An infrared diode and its receiver share one small board behind a curved lens, and stray light between them would look like an obstacle. This part shuts the diode in: on the diode's axis the lens's hollow face is 4.35 mm from the board, and it leans by 14.5°, so that the gap shrinks outboard. A fixed rib stands 2.8 mm inboard of the axis and a lamp is centred 3.7 mm outboard of it; 200,000 are needed a year, for use in dry air.

Light must not leak at either end, so the sleeve has to touch both board and lens whatever the scatter of their places. A soft tube does this. It is 4.7 mm long on its axis, 0.35 mm more than the gap, and closes up on assembly.

One end is square for the board, where it is glued. The other is mitred at 14.5° to lie flat on the lens, with the short side outboard.

Black EPDM blocks the beam and gives easily. The tube is 5 mm across with a 3 mm bore, which leaves 0.3 mm to the rib and keeps its edge short of the lamp's centre. Such tube comes extruded by the metre, so two cuts with a sharp knife make the part and no mould is needed; a saw would tear the soft ends that have to seal.

CAD program (CadQuery, mm):

```python
"""Diode sleeve. It shuts the forward infrared diode in from its board to the lens, so that the receiver sees only the echo."""

import math
import cadquery as cq

SLEEVE_D = 5
SLEEVE_WALL = 1
SLEEVE_L = 4.7
SLEEVE_MITRE = 14.5


def tan(angle):
    return math.tan(math.radians(angle))


rise = SLEEVE_D * tan(SLEEVE_MITRE)
mitre = (
    cq.Workplane("XZ")
    .polyline([
        (-SLEEVE_D, SLEEVE_L + rise),
        (SLEEVE_D, SLEEVE_L - rise),
        (SLEEVE_D, 3 * SLEEVE_L),
        (-SLEEVE_D, 3 * SLEEVE_L),
    ])
    .close()
    .extrude(SLEEVE_D, both=True)
)

sleeve = (
    cq.Workplane("XY")
    .circle(SLEEVE_D / 2)
    .circle(SLEEVE_D / 2 - SLEEVE_WALL)
    .extrude(2 * SLEEVE_L)
    .cut(mitre)
)

result = sleeve
```
